This housing carries the load end of a 40 mm square servo motor. Datum: flange face z = 0 on the shaft axis, z toward the load, y up.

- Machine: 30 mm pilot bore, 2.5 mm engagement; M4 screws at 135° and 315° on a 46 mm circle, 7 mm heads, entering from behind
- Bearing 19 × 5, z −5 to 0, entering from the rear; wave washer in the next 1 mm
- Shaft: 9 mm
- Stator: 36.04 mm, z −8 to −24.8; winding reaches z −3.9, 33 mm across
- Bracket at z −28: 35.98 mm spigot, 2.8 long, with O-ring; 2 mm dowel at (17.6, 10.3), 3.25 deep
- M3 tie screws at 45° and 225° on a 43 mm circle, ending at z −3
- Plug at y 20.6; M1.6 screw at x −7, z −25.5, 2.1 deep
- 100 N on the bearing, 0.557 N m; 40 °C, IP65 but for the shaft's opening, which only the bearing's seals shut
- 20,000 a year

Everything inside enters from the rear, so one stepped bore opens that way: 19 mm for the bearing, then 36 mm for stator and spigot. The stator is 0.04 mm larger and is shrunk in.

A380 die casting suits the volume and carries heat away. Cores form the winding's pocket with 4° draft and the tie-screw holes with 1.2°. The fits, faces, pad and drilled holes are then machined.

- The bearing boss is 23.6 mm across, which leaves 2.3 mm of wall.
- The flange is 5 mm thick. Behind it, two corners are cut back as grooves, which clear a 7 mm screw head by 0.25 mm.
- Those grooves leave 1.25 mm of wall at the stator; the flats have 2 mm.
- The shaft hole is 12.5 mm, clear of the shaft by 1.75 mm all round.
- A pad 0.6 mm high gives the plug a milled seat. Its screw hole is blind, so water cannot pass through it.

CAD program (CadQuery, mm):

```python
"""Front housing."""

from math import cos, radians, sin, tan
import cadquery as cq

FRAME, CORNER_R = 40, 2.5
GROOVE_AT, GROOVE_R, GROOVE_EDGE_R = 12, 5.5, 1.2  # the key's way to the mounting screws
BRACKET_Z = -28
SEAM = 0.25  # edge break at each housing joint
LEAD = 0.3  # lead-in of seats and spigots
PAD_W, PAD_H, PAD_Z, PAD_SLOPE = 20, 0.6, -7, 35  # raised top under the power plug
PIN_DRAFT, CORE_DRAFT, CAST_R = 1.2, 4, 0.8  # cored holes, pockets and corners of the die castings
FLANGE_T, PILOT_D, PILOT_H = 5, 30, 2.5
MOUNT_D, MOUNT_CIRCLE, MOUNT_ANGLES = 4.3, 46, (135, 315)  # for M4 screws
TIE_M, TIE_CIRCLE, TIE_ANGLES, TIE_THREAD = 3, 43, (45, 225), 8
TIE_HOLE = 3.5
SHAFT_HOLE_D = 12.5
FRONT_BEARING = (10, 19, 5, 12.9)  # 6800, the floating one, which passes through the stator with the rotor
FRONT_BEARING_Z = -5
FRONT_BOSS_D, FRONT_POCKET_D, FRONT_POCKET_Z = 23.6, 34.6, -3
WASHER_SEAT_Z = 1
DOWEL_AT = (17.6, 10.3)
DOWEL_HOLE = 2.1
DOWEL_DEPTH = 4
STATOR_D = 36
STACK_Z = -8
POWER_Z = -28.5
LOCK_M = 1.6
LOCK_AT = (3, -7)
LOCK_THREAD = 2.65
LOCK_DRILL = 3.2
PITCH = {1.6: 0.35, 2: 0.4, 2.5: 0.45, 3: 0.5}


def polar(radius, angle):
    return radius * cos(radians(angle)), radius * sin(radians(angle))


def circle_of(diameter, angles):
    return [polar(diameter / 2, angle) for angle in angles]


def lean(height, angle):
    """What a drafted wall gives way over its height."""
    return height * tan(radians(angle))


def turned(*points):
    """A solid turned about Z, from (radius, z) points."""
    return cq.Workplane("XZ").polyline(points).close().revolve(360, (0, 0, 0), (0, 1, 0))


def block(length):
    """The rounded square, from z = 0 back."""
    return cq.Workplane("XY").rect(FRAME, FRAME).extrude(-length).edges("|Z").fillet(CORNER_R)


def cored_hole(d, z_narrow, z_wide, draft=PIN_DRAFT):
    """What a tapered core pin leaves: d at its tip."""
    wide = d / 2 + lean(abs(z_wide - z_narrow), draft)
    return turned((0, z_narrow), (d / 2, z_narrow), (wide, z_wide), (0, z_wide))


def body_length(length):
    """A length of the body from z = 0 back, with a groove at each mounting hole and broken edges."""
    groove = GROOVE_AT + FRAME / 4
    grooves = (
        cq.Workplane("XY")
        .pushPoints([(-groove, groove), (groove, -groove)])
        .rect(FRAME / 2, FRAME / 2)
        .extrude(-length)
        .edges("|Z")
        .fillet(GROOVE_R)
    )

    def at_groove_mouth(edge):
        c = edge.Center()
        return c.x * c.y < 0 and max(abs(c.x), abs(c.y)) > FRAME / 2 - 0.01

    return (
        block(length)
        .cut(grooves)
        .edges("|Z")
        .filter(at_groove_mouth)
        .fillet(GROOVE_EDGE_R)
        .faces("|Z")
        .edges()
        .chamfer(SEAM)
    )


def raised_top():
    """The pad that carries the power plug."""
    run = PAD_H / tan(radians(PAD_SLOPE))
    low, high = FRAME / 2 - PAD_H, FRAME / 2 + PAD_H
    return (
        cq.Workplane("XY", origin=(0, 0, PAD_Z))
        .polyline([
            (-PAD_W / 2 - run, low),
            (PAD_W / 2 + run, low),
            (PAD_W / 2 - run, high),
            (-PAD_W / 2 + run, high),
        ])
        .close()
        .extrude(BRACKET_Z - PAD_Z)
    )


def dowel_hole(z, way):
    """Blind, with a lead-in."""
    r = DOWEL_HOLE / 2
    floor = z + way * DOWEL_DEPTH
    return turned((0, z), (r + LEAD, z), (r, z + way * LEAD), (r, floor), (0, floor + way * 0.3 * DOWEL_HOLE))


def front_pocket():
    """The cast room round the front bearing's boss, as (radius, z) from the boss to the stator's shoulder."""
    return [
        (FRONT_BOSS_D / 2, FRONT_BEARING_Z),
        (FRONT_BOSS_D / 2 + lean(FRONT_POCKET_Z - FRONT_BEARING_Z, CORE_DRAFT), FRONT_POCKET_Z),
        (FRONT_POCKET_D / 2 - lean(FRONT_POCKET_Z - STACK_Z, CORE_DRAFT), FRONT_POCKET_Z),
        (FRONT_POCKET_D / 2, STACK_Z),
    ]


seat, bore, pilot = FRONT_BEARING[1] / 2, STATOR_D / 2, PILOT_D / 2

flange = block(FLANGE_T).faces(">Z").edges().chamfer(SEAM)
spigot = cq.Workplane("XY").circle(pilot).extrude(PILOT_H).faces(">Z").edges().chamfer(LEAD)
inside = (
    turned(
        (0, PILOT_H), (SHAFT_HOLE_D / 2, PILOT_H), (SHAFT_HOLE_D / 2, WASHER_SEAT_Z), (seat, WASHER_SEAT_Z),
        (seat, FRONT_BEARING_Z + LEAD), (seat + LEAD, FRONT_BEARING_Z), *front_pocket(), (bore, STACK_Z),
        (bore, BRACKET_Z + LEAD), (bore + LEAD, BRACKET_Z), (0, BRACKET_Z),
    )
    .edges("%CIRCLE")
    .filter(lambda e: abs(e.Center().z - FRONT_POCKET_Z) < 0.001)
    .fillet(CAST_R)
)
housing = body_length(-BRACKET_Z).union(raised_top()).union(flange).union(spigot).cut(inside)

mounts = cq.Workplane("XY").pushPoints(circle_of(MOUNT_CIRCLE, MOUNT_ANGLES)).circle(MOUNT_D / 2).extrude(-FLANGE_T)
ties = cq.Workplane("XY").pushPoints(circle_of(TIE_CIRCLE, TIE_ANGLES)).circle(TIE_M / 2).extrude(-TIE_THREAD)
housing = housing.cut(mounts).cut(ties)
for x, y in circle_of(TIE_CIRCLE, TIE_ANGLES):
    housing = housing.cut(cored_hole(TIE_HOLE, -TIE_THREAD, BRACKET_Z).translate((x, y, 0)))

# The plane of the pad that carries the power plug, with x along the shaft
pad_top = cq.Plane(origin=(0, FRAME / 2 + PAD_H, POWER_Z), xDir=(0, 0, 1), normal=(0, 1, 0))
# Blind and flat-bottomed, so that it passes no seal by
lock_thread = cq.Workplane(pad_top).center(*LOCK_AT).circle(LOCK_M / 2).extrude(-LOCK_THREAD)
lock_drill = cq.Workplane(pad_top).center(*LOCK_AT).circle((LOCK_M - PITCH[LOCK_M]) / 2).extrude(-LOCK_DRILL)
housing = housing.cut(lock_thread).cut(lock_drill)

housing = housing.cut(dowel_hole(BRACKET_Z, 1).translate((*DOWEL_AT, 0)))

result = housing
```
